Service staff reach into our kiosk beside two running fans, and loose cables hang nearby. Each fan needs protection on its inner side; that makes 300 a year.

The fan is a standard 120 mm square type, 25 mm deep, with an air duct of 116 mm. Its holes of 4.3 mm lie on a 105 mm square about the axis. M4 x 10 screws with nuts 3.2 mm high clamp the guard on the fan's 4 mm flange. The rotor's end is 2 mm behind the flange's face, so the guard mustn't give way when it is pressed. A 12 mm test finger must not get in. At least half of the duct's area should stay open. The air is warm and sometimes damp.

With the rotor only 2 mm away, a guard that bends that far is no guard. I use a flat plate of 3 mm steel S235, 120 x 120 like the fan, so it lies on the flange all round. In a plate of 1.5 mm, one long bar would start to yield at 8 x 235 x 0.94 / 113 = 15.6 N and give way at 1.5 times that load, 23.4 N. A finger can push with 50 N, so a firm push could reach the rotor. At 3 mm a bar starts to yield at 8 x 235 x 3.75 / 113 = 62 N, having bent 0.4 mm. A firm push must still be tested.

The openings are nineteen slots 3.5 wide. The test finger's tip tapers, so it would get into a slot of 6 and could touch the rotor: ISO 13857 asks for 10 mm behind a slot of that width, and from the guard's outer face to the rotor there are only 3 + 2 = 5. Behind a slot of 4 or less it asks for 2 mm, so the 5 are enough and the plate can lie right on the flange. The 0.5 below that limit is for the laser's error and for bars that are pressed apart. Bars of 2.5 remain between the slots. The slots run from 23 to 113 long, so that they fill the round duct and stay inside it. Together they open about 5,660 mm² of 10,570, or 54%.

Four holes of 4.6 on the 105 square leave play for the M4 screws. Plate, flange and nut add up to 10.2, so a 10 mm screw would end 0.2 inside the nut. I ask the designer who fits the fan for M4 x 12 screws on this side; they pass fully through. Zinc plating is enough for damp air.

The model, in build123d:

```python
"""Fan guard."""

from build123d import *

GUARD_T = 3  # of S235, so that a finger's push doesn't bend a bar to the rotor
GRILLE_SLOT = 3.5  # over 4, the rotor would have to lie 10 behind the guard's outer face
FAN_W = 120
FAN_D = 114  # the circle that the slots fill, 1 mm inside the duct's wall
FAN_HOLES = 105


def drills(holes):
    """What the drills, taps and countersinks take out."""
    cuts = []
    for h in holes:
        r, mouth = (h.ream or h.d) / 2, h.sink / 2
        side = [(mouth, -0.3), (mouth, 0), (r, mouth - r)] if h.sink else [(h.tap / 2, -0.3), (h.tap / 2, h.tap_depth), (r, h.tap_depth)] if h.tap else [(r, -0.3)]
        face = Face(Wire.make_polygon([(x, 0, z) for x, z in [(0, -0.3), *side, (r, h.depth), (0, h.depth + 0.6 * r)]]))
        cuts.append(Plane(h.at, z_dir=h.along).location * Solid.revolve(face, 360, Axis.Z))
    return cuts


def grid(xs, ys):
    return [(x, y) for x in xs for y in ys]


def both(v):
    return (-v, v)


def openings(rounds=(), windows=(), slots=()):
    """A sketch of holes (x, y, d), windows (x, y, width, height, corner) and slots (x, y, length, width)."""
    with BuildSketch() as cuts:
        for x, y, d in rounds:
            with Locations((x, y)):
                Circle(d / 2)
        for x, y, w, h, r in windows:
            with Locations((x, y)):
                RectangleRounded(w, h, r)
        for x, y, length, w in slots:
            with Locations((x, y)):
                SlotOverall(length, w)
    return cuts.sketch


def rounds(points, d):
    return [(x, y, d) for x, y, *_ in points]


FAN_SCREWS = grid(both(FAN_HOLES / 2), both(FAN_HOLES / 2))
GRILLE = [(v, 2 * ((FAN_D / 2) ** 2 - (abs(v) + GRILLE_SLOT / 2) ** 2) ** 0.5 // 1, GRILLE_SLOT) for v in range(-54, 55, 6)]  # height, length and width of the slots over a fan
w = FAN_W
h = FAN_W
r = 6
t = GUARD_T
holes = ()
cuts = openings(rounds(FAN_SCREWS, 4.6), slots=[(0, *slot) for slot in GRILLE])

with BuildPart() as part:
    with BuildSketch():
        RectangleRounded(w, h, r) if r else Rectangle(w, h)
    extrude(amount=t)
    if cuts:
        extrude(cuts, t, mode=Mode.SUBTRACT)
    if holes:
        add(drills(holes), mode=Mode.SUBTRACT)

result = part.part
```
